This is the main deck of a 5 kg quadcopter. Boards stand on it and four arm roots are clamped under it. Positions are in mm from the craft's centre, x forward.

- Posts 5 across, with M3 screws from below: (±34.6, ±9.3), (87.7, ±15.6), (−96.8, ±10).
- M3 root screws from below at (±26.2, ±18.3), and board screws on a 30.5 square at the centre. No spanner reaches their upper ends.
- Further board patterns: a 20 square (M2) at the centre; 30.5 (M3) and 20 (M2) squares at x = −63.3. Two more M2 holes at (57.5, ±5).
- Two upright camera plates, 2.5 thick, inner faces about 19 apart. Their tabs are 3 deep and run from x = 69.3 to 76.3.
- The arms are 15.5 wide, at 55° to x, on axes through (±22.5, 0). Each presses up with about 350 N some 25 along its axis.
- Root screws pull 2,000 N each. So do the screws of the four posts at (±34.6, ±9.3), which also run through the arm roots.
- Outdoor use; 3,000 a year.

The deck needs many holes in exact relation and stiffness at low mass, so I drill and rout it from flat sheet in one set-up. Flight plates are carbon-epoxy. The parts list wrongly says phenolic laminate and must be changed to carbon-epoxy before any sheet is ordered. A phenolic plate must not fly.

At 3 mm thick, the sheet is flush with the camera plates' tabs. It widens to 47 mm over the arm roots, where the 350 N acts, and narrows to 34 mm between them.

Eight holes of 4.25 mm take press nuts with their flanges on top. The screws come from below and pull the flanges onto the sheet, so no spanner is needed. The other M3 holes are 3.2 mm and the M2 holes 2.2 mm.

The tab slots are 7.1 × 2.6 mm, which gives 0.1 mm of play, and their inner walls are 19.1 mm apart. A round cutter can't leave a square corner, so each slot corner has a 1.5 mm drilled relief. Windows in nose, middle and tail take out mass.

The part in FreeCAD (millimetres):

```python
"""Middle plate."""

import math

import FreeCAD as App
import Part
from FreeCAD import Vector

CLAMP_T = 3  # the sheet's thickness
NOSE_T = 2.5  # camera plates
M3_HOLE, M2_HOLE = 3.2, 2.2
NUT_HOLE = 4.25
FRONT_POST, INNER_POST, REAR_POST = (87.7, 15.6), (34.6, 9.3), (-96.8, 10)
OUTER_ROOT = (26.2, 18.3)
BOARD_SQUARE, SMALL_SQUARE = 30.5, 20  # standard flight controller and video transmitter squares
VIDEO_X = -63.3
WAIST_EDGE = [(29, 24.2, 6), (18, 20, 6), (12.5, 19.7, 3), (10, 17, 1.5)]
NOSE_EDGE = [(100.7, 0, 15), (100, 5.5, 1.5), (103, 9.7, 1.2), (99, 16.5, 10), (86.5, 21, 6), (79.8, 16, 1.5)]
NOSE_ROOT = (42, 17.3, 3)
TAIL_EDGE = [(-41, 18.7, 4), (-50.5, 18.7, 3), (-55, 13.7, 5), (-71.5, 12.3, 2), (-76.7, 18.7, 3), (-80.7, 18.7, 3),
             (-84, 14.5, 1.5), (-100.5, 12.8, 4), (-101.5, 5, 2), (-99, 2.5, 2)]
NOSE_WINDOW = [(82, 0, 1.5), (77, 5.5, 1.5), (66.5, 5.5, 1.5), (60.5, 0, 1.5)]
TAIL_WINDOW = [(-78, 0, 1.5), (-81, 6.4, 1.5), (-93.3, 4.7, 1.5), (-94, 0, 6)]
CENTRE_SLOT, TAIL_SLOT = (0, 24, 5), (VIDEO_X, 21, 6)  # x, length, width
SLOT_TIP_R, SLOT_SHOULDER_R = 1.5, 2
ROUND_WINDOWS = [(26.7, 11.5), (50.3, 8)]  # x, diameter
NOSE_HOLE = (57.5, 5)
CAMERA_W = 19  # standard micro camera
LOWER_TAB = (0, 7)
TAB_PLAY = 0.1
RELIEF_D = 1.5
SLOTS_APART = CAMERA_W + 0.1  # the camera's side screws draw the tabs against the slots' inner walls
CAMERA_X, CAMERA_Y = 69.3, (SLOTS_APART + NOSE_T + TAB_PLAY) / 2


def pair(x, y):
    return [(x, y), (x, -y)]


def four(x, y):
    return pair(x, y) + pair(-x, y)


def shifted(corners, dx):
    return [(x + dx, y, r) for x, y, r in corners]


def mirrored_y(corners):
    """The -y side of an edge, in the order that carries it on."""
    return [(x, -y, r) for x, y, r in reversed(corners) if y]


def mirrored_x(corners):
    return [(-x, y, r) for x, y, r in reversed(corners) if x]


def directions(points, i):
    """Unit vectors from a corner to the corners before and after it."""
    before = (points[i - 1] - points[i]).normalize()
    after = (points[(i + 1) % len(points)] - points[i]).normalize()
    return before, after


def sheet(arcs):
    """The solid inside arcs (start, middle, end) joined by straight lines."""
    edges = []
    for i, (start, middle, end) in enumerate(arcs):
        edges.append(Part.LineSegment(arcs[i - 1][2], start).toShape())
        edges.append(Part.Arc(start, middle, end).toShape())
    return Part.Face(Part.Wire(edges)).extrude(Vector(0, 0, CLAMP_T))


def outline(corners):
    """The solid inside corners (x, y, radius), which run anticlockwise."""
    points = [Vector(x, y, 0) for x, y, _ in corners]
    arcs = []
    for i, (x, y, radius) in enumerate(corners):
        before, after = directions(points, i)
        half = before.getAngle(after) / 2
        tangent = radius / math.tan(half)
        inward = (before + after).normalize()
        arcs.append((points[i] + before * tangent,
                     points[i] + inward * (radius / math.sin(half) - radius),
                     points[i] + after * tangent))
    return sheet(arcs)


def symmetric(corners):
    return outline(corners + mirrored_y(corners))


def pointed_slot(x, length, width):
    half, tip = width / 2, length / 2
    return symmetric(shifted([(tip, 0, SLOT_TIP_R), (tip - half, half, SLOT_SHOULDER_R), (half - tip, half, SLOT_SHOULDER_R), (-tip, 0, SLOT_TIP_R)], x))


def tab_slots(tab):
    """The two slots for the camera plates' tabs, with a drilled relief in each corner."""
    length, width = tab[1] - tab[0] + TAB_PLAY, NOSE_T + TAB_PLAY
    radius = RELIEF_D / 2
    slots = []
    for x, y in pair(CAMERA_X + sum(tab) / 2, CAMERA_Y):
        points = [Vector(x + sx * length / 2, y + sy * width / 2, 0)
                  for sx, sy in ((1, 1), (-1, 1), (-1, -1), (1, -1))]
        arcs = []
        for i, point in enumerate(points):
            before, after = directions(points, i)
            inward = (before + after).normalize()
            arcs.append((point + before * radius, point - inward * radius, point + after * radius))
        slots.append(sheet(arcs))
    return slots


def holes(places, diameter):
    return [Part.makeCylinder(diameter / 2, CLAMP_T, Vector(x, y, 0)) for x, y in places]


BOARD_SCREWS = four(BOARD_SQUARE / 2, BOARD_SQUARE / 2)
PLATE_NUTS = four(*OUTER_ROOT) + BOARD_SCREWS
POSTS = four(*INNER_POST) + pair(*FRONT_POST) + pair(*REAR_POST)

plate = symmetric([*NOSE_EDGE, NOSE_ROOT, *WAIST_EDGE, *mirrored_x(WAIST_EDGE), *TAIL_EDGE])
cuts = [symmetric(NOSE_WINDOW), symmetric(TAIL_WINDOW), pointed_slot(*CENTRE_SLOT), pointed_slot(*TAIL_SLOT)]
cuts += tab_slots(LOWER_TAB)
for x, diameter in ROUND_WINDOWS:
    cuts += holes([(x, 0)], diameter)
cuts += holes(POSTS, M3_HOLE)
for centre_x in (0, VIDEO_X):
    cuts += holes([(centre_x + x, y) for x, y in four(SMALL_SQUARE / 2, SMALL_SQUARE / 2)], M2_HOLE)
cuts += holes([(VIDEO_X + x, y) for x, y in BOARD_SCREWS], M3_HOLE)
cuts += holes(pair(*NOSE_HOLE), M2_HOLE)
cuts += holes(PLATE_NUTS, NUT_HOLE)

result = plate.cut(cuts)
Part.show(result)
```
